Design the outer ring of a motor's stator iron. It closes the magnetic path round twelve teeth that already carry their coils, and it slides over them along the axis. The stack is 32 mm long.

From the motor's axis: the teeth stand every 30°, are 4.5 mm wide and end at a radius of 24.6 mm. Each carries a bobbin whose flat outer face lies at 24.0 mm and is 11.6 mm wide. Outside, an aluminium frame with a 55 H7 bore (55.00 to 55.03 mm) and a wall of about 2.3 mm, but 1.6 mm beside its four screw holes, is warmed and dropped over the ring. It must still grip with both at 100 °C and pass on 1.91 N m.

Between two teeth the ring carries up to 4.3 mWb per metre of stack. The field alternates at up to 375 Hz. We build 20,000 motors a year.

At 375 Hz solid iron would heat up, so the ring is a stack of 0.5 mm sheets of M400-50A. A compound die cuts inside and rim together, which keeps them concentric.

The inside has twelve flats at 24.1 mm, 0.1 mm clear of the bobbins. Each has a notch 4.6 mm wide and 24.62 mm from the axis, so the tooth enters by 0.5 mm with 0.05 mm at each side and hardly any gap at its end, where the flux crosses.

The ring is thinnest between the teeth. Sharp corners there would leave 2.59 mm; a 4 mm radius leaves 2.74 mm and still clears the bobbins' edges. The flux density is then 4.3 / 2.74 = 1.57 T, which this steel carries.

Outside it measures 55.09 mm. The aluminium outgrows it by about 0.05 mm at 100 °C, and 0.04 mm of grip remains at nominal size. The widest bore, 55.03 mm, leaves only 0.01 mm, so the die must cut the outside to 55.09 mm +0.02/0. That 0.01 mm still presses with about 0.8 MPa, which at a friction of 0.1 holds 12 N m.

CAD program (FreeCAD, mm):

```python
"""Stator yoke lamination."""

import math
import FreeCAD as App
import Part
from FreeCAD import Vector

TEETH = 12
SHEET_T = 0.5
STATOR_D = 55
STATOR_GRIP = 0.09  # shrink fit, which still grips with the frame at 100 C
TOOTH_W = 4.5
TOOTH_END = 24.6
TOOTH_ANGLE = 15
YOKE_FLAT, YOKE_CORNER_R = 24.1, 4  # the yoke is thinnest in the corners between its flats
TOOTH_SIDE_PLAY, TOOTH_END_PLAY = 0.05, 0.02


def turned(point, degrees):
    return App.Rotation(Vector(0, 0, 1), degrees).multVec(Vector(*point))


def lean(height, degrees):
    return height * math.tan(math.radians(degrees))


def around(count, start=0):
    return [start + 360 * k / count for k in range(count)]


def yoke_corners():
    """Inside of the yoke: a flat for each bobbin, notched for the end of its tooth."""
    side, floor = TOOTH_W / 2 + TOOTH_SIDE_PLAY, TOOTH_END + TOOTH_END_PLAY
    flat = [(YOKE_FLAT, -side, 0), (floor, -side, 0), (floor, side, 0), (YOKE_FLAT, side, 0), (YOKE_FLAT, lean(YOKE_FLAT, 180 / TEETH), 0)]
    return [turned(p, a) for a in around(TEETH, TOOTH_ANGLE) for p in flat]


corners = yoke_corners()
inside = Part.Face(Part.makePolygon(corners + corners[:1])).extrude(Vector(0, 0, SHEET_T))
corner_distance = math.hypot(YOKE_FLAT, lean(YOKE_FLAT, 180 / TEETH))
corner_edges = [e for e in inside.Edges if abs(math.hypot(e.CenterOfMass.x, e.CenterOfMass.y) - corner_distance) < 1e-3]
inside = inside.makeFillet(YOKE_CORNER_R, corner_edges)

sheet = Part.makeCylinder((STATOR_D + STATOR_GRIP) / 2, SHEET_T).cut(inside)

result = sheet
Part.show(result)
```
